We need to hold the forward camera on the nose of a spray drone. Datum: the underside of the lower hub plate, and two 3.4 mm holes in it, 30 mm apart across the craft. The plate is 2 mm thick and ends 16 mm ahead of those holes. The nearest posts that hold it stand 54 mm from each hole.

The camera's back is vertical, 72 mm ahead of the holes, with its centre 20 mm above the plate's underside. It has two M3 threads, 30 mm apart on its level centreline. It weighs 73 g and is 22 mm deep. The canopy's front wall stands 66 mm ahead of the holes, and leaves an opening 54 mm wide at the plate's level, open downward. Rotors shake everything at up to 60 Hz, and a shaking picture is useless. It gets wet with farm chemicals. Volume is 300 a year.

One L-shaped strip does the job: it runs under the plate, out through the canopy's opening, and turns up behind the camera. 5052 sheet bends without cracking, and laser cutting with one bend needs no tooling at 300 a year.

Vibration sets the thickness. Treated as a cantilever 83 mm long, from the holes to the camera's centre of mass, a strip 46 x 3 mm has a stiffness of 3EI/L³ = 38 N/mm. With the camera and the upright's own mass that would ring at roughly 105 Hz on a rigid plate. At 2 mm it would ring near 60 Hz, right at the rotors' top speed.

The hub plate is not rigid, so 105 Hz is an upper limit. If the plate gives as much at the camera as the strip does, the stiffness halves to 19 N/mm and the ring falls to 105/√2 = 74 Hz. If it gives twice as much, the ring falls to 105/√3 = 61 Hz, and the picture shakes. Before the batch is cut, tap the camera on an assembled hub and measure the ring. Below 85 Hz, where the bracket doubles a 60 Hz shake, the plate must be stiffened between its posts.

The 46 mm width leaves 4 mm each side in the opening. The 3 mm upright fits the 6 mm between canopy and camera. The inner bend radius is 3 mm, equal to the sheet. Four 3.4 mm holes take the M3 screws.

The part in FreeCAD (millimetres):

```python
"""Camera bracket.

The origin lies on the camera's back, level with the strip's underside; +y points to the tail.
The hub plate's underside is at z = 3, and its two holes are at y = 72.
"""

import math

import FreeCAD as App
import Part
from FreeCAD import Vector

CLEAR = {3: 3.4, 4: 4.5, 6: 6.4}
ARM_Z = 610
PLATE_T = 2
HUB_GAP = 44
HUB_UNDER = ARM_Z - HUB_GAP / 2 - PLATE_T
CAMERA_Z = 606
BRACKET_W, BRACKET_T, BRACKET_BEND, BRACKET_L, BRACKET_H, BRACKET_X, BRACKET_BOLT = 46, 3, 3, 84, 33, 15, 72


def point(y, z):
    return Vector(-BRACKET_W / 2, y, z)


outer = BRACKET_BEND + BRACKET_T  # also the y and z of the bend's axis
inner_mid = outer - BRACKET_BEND * math.sqrt(0.5)
outer_mid = outer - outer * math.sqrt(0.5)

side = Part.Wire([
    Part.LineSegment(point(outer, 0), point(BRACKET_L, 0)).toShape(),
    Part.LineSegment(point(BRACKET_L, 0), point(BRACKET_L, BRACKET_T)).toShape(),
    Part.LineSegment(point(BRACKET_L, BRACKET_T), point(outer, BRACKET_T)).toShape(),
    Part.Arc(point(outer, BRACKET_T), point(inner_mid, inner_mid), point(BRACKET_T, outer)).toShape(),
    Part.LineSegment(point(BRACKET_T, outer), point(BRACKET_T, BRACKET_H)).toShape(),
    Part.LineSegment(point(BRACKET_T, BRACKET_H), point(0, BRACKET_H)).toShape(),
    Part.LineSegment(point(0, BRACKET_H), point(0, outer)).toShape(),
    Part.Arc(point(0, outer), point(outer_mid, outer_mid), point(outer, 0)).toShape(),
])
bracket = Part.Face(side).extrude(Vector(BRACKET_W, 0, 0))

for x in (BRACKET_X, -BRACKET_X):
    bracket = bracket.cut(Part.makeCylinder(CLEAR[3] / 2, BRACKET_T + 2, Vector(x, BRACKET_BOLT, -1)))
    bracket = bracket.cut(Part.makeCylinder(CLEAR[3] / 2, BRACKET_T + 2, Vector(x, -1, CAMERA_Z - HUB_UNDER + BRACKET_T), Vector(0, 1, 0)))

result = bracket
Part.show(result)
```
